A pool robot's cartridge is a box frame whose two long sides are closed by removable filter panels. This is the panel's frame; the mesh is supplied. 80,000 a year.

Datum: middle of the frame's lower edge, on the face where the panel lies.
- The opening frame is 260 mm wide and 149.5 mm high. Its face leans inward by 1.7 degrees toward the top, and its top is level.
- The mesh is 70 µm polyester, 0.5 mm thick, 259 x 148.5 mm, and lies against the frame.
- Water flows from inside outward. A clogged mesh sees 10 kPa.
- The lower edge stands in a channel 6.5 mm deep that leaves 9.6 mm for panel and mesh.
- At the top, two clips centred 78 mm either side of the middle draw the panel in. Their slots are 10.5 mm wide and reach 3.5 mm out from the face. The clips are 3 mm thick and lie 2.4 mm above the frame's top.
- Dirt must not pass round the edge, even when the panel bows.
- The owner takes it off and hoses it down. Chlorinated water.

At 10 kPa the mesh pushes outward with about 0.01 x 248 x 136 = 340 N, so stiffness decides. The frame is PP-GF30, 9 mm deep, which with the mesh just fits the channel.

The bars lie on the outer side, where the pressure presses the mesh against them. A full-height upright, a level bar and four diagonals meet at a ring in the middle. All are 9 mm deep and at most 4 mm wide, so they cover only about a tenth of the window.

The frame is moulded onto the mesh, which lies in the mould. It grips at least 5.5 mm of cloth all round a window of 248 x 136.5 mm, so there is no glued edge to peel.

A skirt laps 6 mm over the cartridge frame's ends and top. The edges may lift by an estimated 2.5 mm when clogged, and the skirt still covers the gap, with 0.1 to 0.2 mm of play at the ends. The frame's level top is not square to its leaning face, so the same play at the top would shrink to 0.02 mm at the skirt's free edge. The inner face of the skirt's upper wall therefore lies 0.1 mm higher, which leaves 0.15 to 0.24 mm.

The skirt alone would not keep fine dirt in: a slit of 0.1 to 0.2 mm passes grains that the 70 µm mesh stops. So a lip of soft TPE (SEBS, 50 Shore A), which bonds to PP and stands chlorinated water, is moulded into a rebate at the skirt's free edge in a second shot. It is 0.4 mm thick and leans inward and toward the mesh, so that it slips over the frame and the water presses it on. Its tip is drawn at its free size, 0.3 mm inside the frame's ends and top, which bend it back. With the edges lifted by 2.5 mm, the tip still lies 1.1 mm in from the frame's edge. It pushes the panel up against the clips with an estimated 1 N at most; a solid bead would push many times harder. Two feet of the same TPE fill the 0.4 mm between the skirt's end walls and the channel's floor, where dirt would otherwise pass below the lip. Two tabs, 10 mm wide and 3 mm thick, stand up into the clips.

CAD program (CadQuery, mm):

```python
"""Filter panel. The black frame, moulded onto its mesh. A clogged mesh, 10 kPa, lifts its edges by 2.5 at most, so its skirt stays over the cartridge frame."""

import math
import cadquery as cq

DRAFT = 0.6  # degrees, on the moulded walls except the window's edge, the tabs and the soft lip
WALL = 2.5
FILTER_Z = 28
FILTER_TOP = 180
FILTER_HALF = 130
FILTER_HEIGHT = FILTER_TOP - FILTER_Z - WALL
PANEL_W, PANEL_H, PANEL_T, MESH_T = 2 * FILTER_HALF + 5, FILTER_HEIGHT + 2.2, 9, 0.5
SKIRT = 6
SKIRT_PLAY = 0.1
LIP, LIP_ROOT, LIP_T, LIP_LEAN = 2.4, 0.8, 0.4, 12  # the soft lip: its tip and root over the skirt's free edge, thickness, degrees
CLIP_X = 78


def prism(sides, h0, h1, draft=DRAFT, inset=0):
    """The rectangle (u0, u1, v0, v1), moved inward by inset, carried from height h0 to h1, narrowing by the draft as it goes."""
    u0, u1, v0, v1 = sides
    end = inset + abs(h1 - h0) * math.tan(math.radians(draft))
    return (
        cq.Workplane("XY", origin=((u0 + u1) / 2, (v0 + v1) / 2, h0))
        .rect(u1 - u0 - 2 * inset, v1 - v0 - 2 * inset)
        .workplane(offset=h1 - h0)
        .rect(u1 - u0 - 2 * end, v1 - v0 - 2 * end)
        .loft(ruled=True)
    )


def ring(d_out, d_in, h0, h1, draft=DRAFT):
    """A round wall that thins by the draft on both sides from h0 to h1."""
    thin = (h1 - h0) * math.tan(math.radians(draft))
    return (
        cq.Workplane("XZ")
        .polyline([(d_in / 2, h0), (d_out / 2, h0), (d_out / 2 - thin, h1), (d_in / 2 + thin, h1)])
        .close()
        .revolve(360, (0, 0, 0), (0, 1, 0))
    )


slope = math.atan2(PANEL_H - 14, PANEL_W - 14)
edge = (-PANEL_W / 2, PANEL_W / 2, 0, PANEL_H)
middle, top = (0, PANEL_H / 2, 0), MESH_T + PANEL_T

panel = (
    prism(edge, MESH_T, top)
    .cut(prism(edge, MESH_T + WALL, top, draft=-DRAFT, inset=3))
    .cut(prism((6 - FILTER_HALF, FILTER_HALF - 6, 7, FILTER_HEIGHT - 6), MESH_T, MESH_T + WALL, draft=0))
)

rib = prism((10.5, PANEL_W / 2 - 1.5, -1.85, 1.85), MESH_T, top)
for turn in (0, 180):
    panel = panel.union(rib.rotate((0, 0, 0), (0, 0, 1), turn).translate(middle))
diagonal = prism((10.5, (PANEL_W - 5) / 2 / math.cos(slope), -1.85, 1.85), MESH_T, top)
for turn in (0, 180):
    for way in (1, -1):
        panel = panel.union(diagonal.rotate((0, 0, 0), (0, 0, 1), turn + way * math.degrees(slope)).translate(middle))
panel = panel.union(prism((-2, 2, 1.5, PANEL_H - 1.5), MESH_T, top))
panel = panel.union(ring(24, 18, MESH_T, top).translate(middle))

room = (-FILTER_HALF, FILTER_HALF, -5, FILTER_HEIGHT + 0.15)  # for the frame, whose level top rises toward the skirt's free edge
skirt = (
    prism(edge, MESH_T, -SKIRT)
    .cut(prism(room, MESH_T, -SKIRT, draft=-DRAFT, inset=-SKIRT_PLAY))
    .cut(prism((-200, 200, -5, 0.4), MESH_T, -SKIRT, draft=-DRAFT))
)
panel = panel.union(skirt)
panel = panel.cut(prism(room, LIP + 0.4 - SKIRT, -SKIRT, draft=-DRAFT, inset=-0.8))  # the rebate in which the lip bends back

lip = (
    prism(room, -SKIRT, LIP_ROOT - SKIRT, draft=0, inset=-1.2)
    .union(prism(room, -SKIRT, LIP - SKIRT, draft=LIP_LEAN, inset=-0.2 - LIP_T))
    .cut(prism(room, -SKIRT, LIP - SKIRT, draft=LIP_LEAN, inset=-0.2))
    .cut(prism((-200, 200, -9, 0), -SKIRT, 0, draft=0))
)
panel = panel.union(lip)  # TPE, at its free size

for side in (1, -1):  # its feet, which fill the gap between the end walls and the channel's floor
    panel = panel.union(prism((side * (FILTER_HALF + 1), side * (FILTER_HALF + 2), 0, 1), MESH_T, -SKIRT, draft=0))

tabs = (
    cq.Workplane("XY", origin=(0, 0, MESH_T))
    .pushPoints([(CLIP_X, PANEL_H + 4), (-CLIP_X, PANEL_H + 4)])
    .rect(10, 12)
    .extrude(3)
    .edges("|Z")
    .fillet(2)
)
panel = panel.union(tabs)

result = panel
```
